Under the circuit board of a mains power supply lies an earthed steel tray. An insulating barrier has to keep the two apart. Sizes in mm from the case's lower left front corner (x right, y back, z up).

- Steel: floor top at z 1; left flange face at x 2; right wall face at x 79, with a rim at x 78 above z 29.5.
- Board: x 3–76, y 33–193, underside z 4. Clipped leads reach down to z 3. Bare mains parts stand on it, all ahead of y 158 and, ahead of y 68, only left of x 58. Behind y 158 it carries 12 V. Mains needs 2.5 to bare steel.
- Posts 4.2 across carry the board at (8.2 and 71, 38.5 and 187), (21, 83), (44.5, 153).
- Keep clear of a latch spring on the right wall, which ends at y 63 and reaches in to x 76.8, and a screw collar on the left at y 183–187.
- Flame rating V-0. It goes in before the board, from above.
- 200,000 a year.

The leads end 2 mm above the floor and the board's edge lies 1 mm from the left flange, both short of 2.5 mm. Solid insulation has to make up the difference. A 0.25 mm film of V-0 polycarbonate does so and still leaves 1.75 mm under the leads.

It is one flat blank from a steel-rule die with both side walls folded up hot, so there is no seam along the board's edges. The posts pass through 4.6 mm holes and the board traps the film, so it needs no glue.

The walls are only as long as the neighbours allow. The left one stops at y = 178, ahead of the screw collar. The right one starts at y = 68, behind the latch spring, and stands 28 mm high so that it ends below the steel rim. In front of it the floor is trimmed to x = 76.2, and behind the left wall to x = 4.2. Behind the left wall the board's edge has only air between it and the steel of flange and floor, but there it carries 12 V. Beside the latch spring the board's edge is 0.8 mm from steel, so mains tracks must stay left of x = 74 there.

Free corners are rounded so that they don't catch on the way in. A tear would start at the inside corners where the walls end, at (4.2, 178) and (76.2, 68), if they were sharp, so these have a 1 mm radius too. It has to lie in the flat floor, clear of the bends, which start at x = 3 and 77.4. That is why the floor is trimmed 1.2 mm in from them: an edge at x = 76.5 would leave only 0.9 mm for the radius, and one at x = 3 none.

CAD program (CadQuery, mm):

```python
"""Liner. x and y run from the case's corner; z = 0 is the top of the steel floor, 1 above that corner."""

import math

import cadquery as cq

SHEET = 1
BOARD_X = (3, 76)
BOARD_Y = (33, 193)
CHOKE_POST, CORE_POST = (21, 83), (44.5, 153)  # beside the two heaviest parts
POSTS = [(x, y) for y in (38.5, 187) for x in (8.2, 71)] + [CHOKE_POST, CORE_POST]
LINER_T, LINER_R, LINER_X, LINER_LEFT, LINER_RIGHT, LINER_HOLE = 0.25, 0.75, (2 * SHEET, 78.4), (BOARD_Y[0], 178, 33), (68, BOARD_Y[1], 28), 4.6
LINER_BENDS = (LINER_X[0] + LINER_R + LINER_T, LINER_X[1] - LINER_R - LINER_T)
LINER_TRIM = (BOARD_X[0] + 1.2, BOARD_X[1] + 0.2)  # free edges of the floor, 1.2 in from the bends to leave room for the inside corners' radius
LINER_FLOOR = [(LINER_BENDS[0], BOARD_Y[0]), (LINER_TRIM[1], BOARD_Y[0]), (LINER_TRIM[1], LINER_RIGHT[0]), (LINER_BENDS[1], LINER_RIGHT[0]),
               (LINER_BENDS[1], BOARD_Y[1]), (LINER_TRIM[0], BOARD_Y[1]), (LINER_TRIM[0], LINER_LEFT[1]), (LINER_BENDS[0], LINER_LEFT[1])]


def liner_wall(x, side, front, rear, high):
    """A wall with its right-angle bend down to the floor, rounded at the top corners."""
    r = LINER_R + LINER_T
    u = x - side * r  # the bend's centre line
    c = math.sqrt(0.5)
    return (
        cq.Workplane("XZ", origin=(0, rear, 0))
        .moveTo(u, 0)
        .threePointArc((u + side * r * c, r - r * c), (x, r))
        .lineTo(x, high)
        .lineTo(x - side * LINER_T, high)
        .lineTo(x - side * LINER_T, r)
        .threePointArc((u + side * LINER_R * c, r - LINER_R * c), (u, LINER_T))
        .close()
        .extrude(rear - front)
        .edges("|X and >Z")
        .fillet(2)
    )


liner = (
    cq.Workplane("XY")
    .polyline(LINER_FLOOR)
    .close()
    .extrude(LINER_T)
    .edges("|Z and (not (<X or >X))")  # both ends of each trimmed edge
    .fillet(1)
    .faces(">Z")
    .workplane(origin=(0, 0, 0))
    .pushPoints(POSTS)
    .hole(LINER_HOLE)
)
for x, side, wall in zip(LINER_X, (-1, 1), (LINER_LEFT, LINER_RIGHT)):
    liner = liner.union(liner_wall(x, side, *wall))

result = liner
```
